- Removable side of a laboratory cabinet, opened for service by one person; it serves on either side.
- Datum: outer face, mid-width, top of the cabinet's base plate.
- Opening: 460 mm wide. A rim begins 845 mm up; its band lies 8 to 10 mm behind the outer face.
- Stands on the base plate, over two 6 mm pins, 5 mm high, at ±150 mm and 18 mm behind the face.
- A frame post lies 15 mm behind the face, from 190 to 230 mm off centre at one end. Its 40 N magnet meets the panel 210 mm off centre, 760 mm up.
- A 19 mm cam lock holds the top. Its tongue reaches 61 mm from the lock's axis and lies 10 to 12 mm behind the face.
- An earth wire ends on an M4 stud near the foot.
- 200 a year.

Steel is needed for the magnet, and 1.5 mm DC01, laser-cut and bent, makes a stiff door with a flange on each edge. The laser leaves its cut edges sharp, and hands lift it by them, so they are brushed to a radius of 0.3 mm on both faces in the flat, before bending. The panel is 457 × 842 mm, which leaves 1.5 mm at each side and 3 mm under the rim.

Each flange takes its depth from what lies behind it:
- The sides are 14 mm deep, 1 mm short of the post.
- The top is 9.7 mm deep, so the lock's tongue passes behind it.
- The foot is 26 mm deep, with 6.5 mm holes for the pins and a 4 mm one for the earth stud. It is only 361 mm long, so it ends about 10 mm before the post.

The lock sits 795 mm up. Its tongue then reaches 856 mm and catches 11 mm of the rim. To open, unlock it, pull the top off the magnet and lift the panel off its pins. The earth wire still holds it: take the wire off its stud before the panel is carried away, and put it back on before the panel is closed.

CAD program (CadQuery, mm):

```python
"""Side panel. Its outer face is x = 0, and z counts from the floor: the base plate's top is z = 60. It stands on two pins, swings in under the rim against a magnet, and is locked there."""

import cadquery as cq

HALF_W = 400
SKIN = 1.5                                          # the cut edges are brushed to a radius of 0.3 on both faces in the flat, before bending
INSET, BAND = 8, 2                                  # plinth and rim stand behind the skin
SKIN_Z = 60
RIM_Z = 905
STRAY = 2                                           # of the welded frame: its holes are drilled after welding, and all that is bolted to it has so much room
SKIN_TOP = RIM_Z - STRAY - 1
FRONT_SEAM, REAR_SEAM = -180, 280
PANEL_PIN_X = 382
PANEL_PIN_Y = 150
LOCK_Z = 855
SIDE_EARTH = (-17, 0)
X, Y, Z = cq.Vector(1, 0, 0), cq.Vector(0, 1, 0), cq.Vector(0, 0, 1)


def lip(start, end, out, inward, width, t=SKIN):
    """A square flange, bent at one thickness, whose bend begins on the outer face between start and end."""
    run = cq.Vector(*end) - cq.Vector(*start)
    normal = out.cross(inward)
    return (
        cq.Workplane(cq.Plane(origin=start, xDir=out, normal=normal))
        .moveTo(-1, 0)
        .lineTo(0, 0)
        .tangentArcPoint((2 * t, 2 * t), relative=False)
        .lineTo(2 * t, width)
        .lineTo(t, width)
        .lineTo(t, 2 * t)
        .tangentArcPoint((0, t), relative=False)
        .lineTo(-1, t)
        .close()
        .extrude(run.dot(normal))
    )


half, bend, top = (REAR_SEAM - FRONT_SEAM) / 2 - 1.5 - 2 * SKIN, 2 * SKIN, SKIN_TOP

door = (
    cq.Workplane("XY")
    .box(SKIN, 2 * half, top - SKIN_Z - 2 * bend, centered=(False, True, False))
    .translate((-SKIN, 0, SKIN_Z + bend))
)
for s in (-1, 1):
    door = door.union(lip((0, s * half, SKIN_Z + 5), (0, s * half, top - 9), Y * s, -X, 14))
door = door.union(lip((0, 2 - half, top - bend), (0, half - 2, top - bend), Z, -X, INSET + BAND - 0.3))
door = door.union(lip((0, 45 - half, SKIN_Z + bend), (0, half - 45, SKIN_Z + bend), -Z, -X, 26))

floor = cq.Workplane("XY", origin=(0, 0, SKIN_Z))
pins = floor.pushPoints([(PANEL_PIN_X - HALF_W, s * PANEL_PIN_Y) for s in (-1, 1)]).circle(6.5 / 2).extrude(SKIN)
earth = floor.pushPoints([SIDE_EARTH]).circle(4 / 2).extrude(SKIN)
lock = cq.Workplane("YZ", origin=(0, 0, LOCK_Z)).circle(19.2 / 2).extrude(-SKIN)

result = door.cut(pins).cut(earth).cut(lock)
```
